This piece plugs the end of a slotted 25 mm cylinder, feeds air through its middle and brakes the piston. Lengths are from the barrel's end, heights from the axis.

- Outside the barrel, a cap with a pocket 27.15 mm wide and 1.5 mm deep traps it. The cap has a central airway and a 2 mm bleed hole at 7 mm radius, and may be fitted in four positions. O-rings of 7 × 1.5 and 18 × 1.5 mm seal against it.
- A steel band lies over the plug, underside at 11.4. A set screw at 7.6 presses it down. A 2 mm dog point at 3.9 reaches down to 10.2. Both shift 0.8 mm either way.
- A 2 mm cord O-ring seals bore and band.
- A rubber disc, 20 mm across with a 7.6 mm hole, has its back at 15.
- The piston's floating lip seal, 7.6 mm inside, stops at 19 and must close 17 mm earlier. The piston's cavity ends at 39.2.
- Trapped air leaves to the bleed hole, throttled beyond it to 1 mm².
- 8 bar; 6,000 a year.

Nearly everything is round about one axis, so it is turned and drilled from 6061 bar in one chucking; the flat and the back's grooves are milled after.

The tube is 8 mm outside, bored 5 mm, and ends at 37 mm, 2.2 mm short of the cavity's floor. Its nose is 6 mm with a chamfer, so it finds a 7.6 mm lip up to 0.8 mm off centre before the taper spreads it.

The plug's flat at 11.4 mm is a solid anvil for the set screw, and a slot beside it clears the dog point. The O-ring has 1.5 mm of room in the bore, a 25% squeeze. Under the band it has only 1.4 mm, because the set screw drives the plug down, away from the band's seat.

A ring gallery at 7 mm radius, between the two face O-rings, meets the bleed hole in all four positions. The channel under the disc is 1.25 mm², so the throttle stays in control.

CAD program (CadQuery, mm):

```python
"""Cushion spigot. From the barrel's end at x = 0: a flange under the cap, a plug in the bore and the cushion tube, all bored through. The plug's flat is the anvil for the inner band."""

import math
import cadquery as cq

BORE = 25
BORE_R = BORE / 2
BLEED_D, GALLERY_R = 2, 7  # cushion air passes here
INNER_BAND_Z = 11.4
TAKE_UP = 0.8  # each end of the inner band slides so far either way with its clamp
FLAT_DROP = BORE_R - INNER_BAND_Z  # the band cuts so much off the round bore
DOG_AT = 3.9
DOG_D = 2
DOG_LENGTH = 1.5
DOG_FLOOR = 10.2
FLANGE_D = 27
FLANGE_T = 1.5
PLUG_D, PLUG_LENGTH, PLUG_LEAD, PLUG_RELIEF = 24.85, 15, 0.5, 0.2
PLUG_GROOVE_AT = 12.2
PLUG_GROOVE_W = 2.65
PLUG_GROOVE_R = 11
PLUG_GROOVE_FLAT = 10  # the groove is shallower under the band, since the set screw drives the plug down onto the bore's floor
TUBE_D, TUBE_NOSE_D, TUBE_NOSE, TUBE_END, TUBE_BORE = 8, 6, 1.5, 37, 5
TUBE_CHAMFER = 0.7  # it centres the floating cushion seal before the taper spreads its lip
FACE_RINGS, FACE_GROOVE_W, FACE_GROOVE_DEPTH = ((7, 1.5), (18, 1.5)), 2, 1.15
GALLERY_ANGLE, CHANNEL_D, CHANNEL_DEPTH = 45, 3, 0.7
PLUG_BLEED = (GALLERY_R * math.cos(math.radians(GALLERY_ANGLE)), GALLERY_R * math.sin(math.radians(GALLERY_ANGLE)))
DOG_SLOT = (DOG_D + 2 * TAKE_UP + 0.2, 2.5)


def turned(profile):
    """A closed profile on the XZ plane, turned about the X axis."""
    return cq.Workplane("XZ").polyline(profile).close().revolve(360, (0, 0, 0), (1, 0, 0))


def spigot_outline():
    """(x, radius) from the flange's back to the tube's nose."""
    flange, plug, tube = FLANGE_D / 2, PLUG_D / 2, TUBE_D / 2
    return [(-FLANGE_T, flange), (0, flange), (0, plug), (PLUG_LENGTH - PLUG_LEAD, plug), (PLUG_LENGTH, plug - PLUG_LEAD), (PLUG_LENGTH, tube), (TUBE_END - TUBE_NOSE, tube),
            (TUBE_END - TUBE_CHAMFER, TUBE_NOSE_D / 2 + TUBE_CHAMFER), (TUBE_END, TUBE_NOSE_D / 2)]


def face_grooves():
    """Middle radius of the two O-rings' grooves and of the ring gallery between them, which meets the cap's bleed hole in each of its four positions."""
    return sorted([GALLERY_R, *[(bore + cord) / 2 for bore, cord in FACE_RINGS]])


back, near = -FLANGE_T, PLUG_GROOVE_AT - PLUG_GROOVE_W / 2
spigot = turned([(back, TUBE_BORE / 2), *spigot_outline(), (TUBE_END, TUBE_BORE / 2)])
for x, z in ((back, INNER_BAND_Z), (near, INNER_BAND_Z - PLUG_RELIEF)):
    spigot = spigot.cut(cq.Workplane(origin=(x, 0, z)).box(TUBE_END, FLANGE_D, BORE, centered=(False, True, False)))

# the O-ring's groove follows the flat
groove = cq.Workplane("YZ", origin=(near, 0, 0)).circle(FLANGE_D / 2).circle(PLUG_GROOVE_R).extrude(PLUG_GROOVE_W)
groove_flat = cq.Workplane(origin=(near, 0, PLUG_GROOVE_FLAT)).box(PLUG_GROOVE_W, BORE, FLAT_DROP + 1, centered=(False, True, False))
spigot = spigot.cut(groove.union(groove_flat))

for middle in face_grooves():
    spigot = spigot.cut(
        cq.Workplane("YZ", origin=(back, 0, 0))
        .circle(middle + FACE_GROOVE_W / 2)
        .circle(middle - FACE_GROOVE_W / 2)
        .extrude(FACE_GROOVE_DEPTH)
    )

bleed = cq.Workplane("YZ", origin=(back, 0, 0)).center(*PLUG_BLEED).circle(BLEED_D / 2).extrude(PLUG_LENGTH - back)
channel = (  # a channel under the cushion disc
    cq.Workplane("XY", origin=(PLUG_LENGTH - CHANNEL_DEPTH + CHANNEL_D / 2, PLUG_BLEED[0], PLUG_BLEED[1] - BLEED_D / 4))
    .circle(CHANNEL_D / 2)
    .extrude(BORE_R)
)
dog_slot = cq.Workplane("XY", origin=(DOG_AT, 0, DOG_FLOOR)).slot2D(*DOG_SLOT).extrude(DOG_LENGTH)  # the dog screw's tip slides here
spigot = spigot.cut(bleed).cut(channel).cut(dog_slot)

result = spigot
```
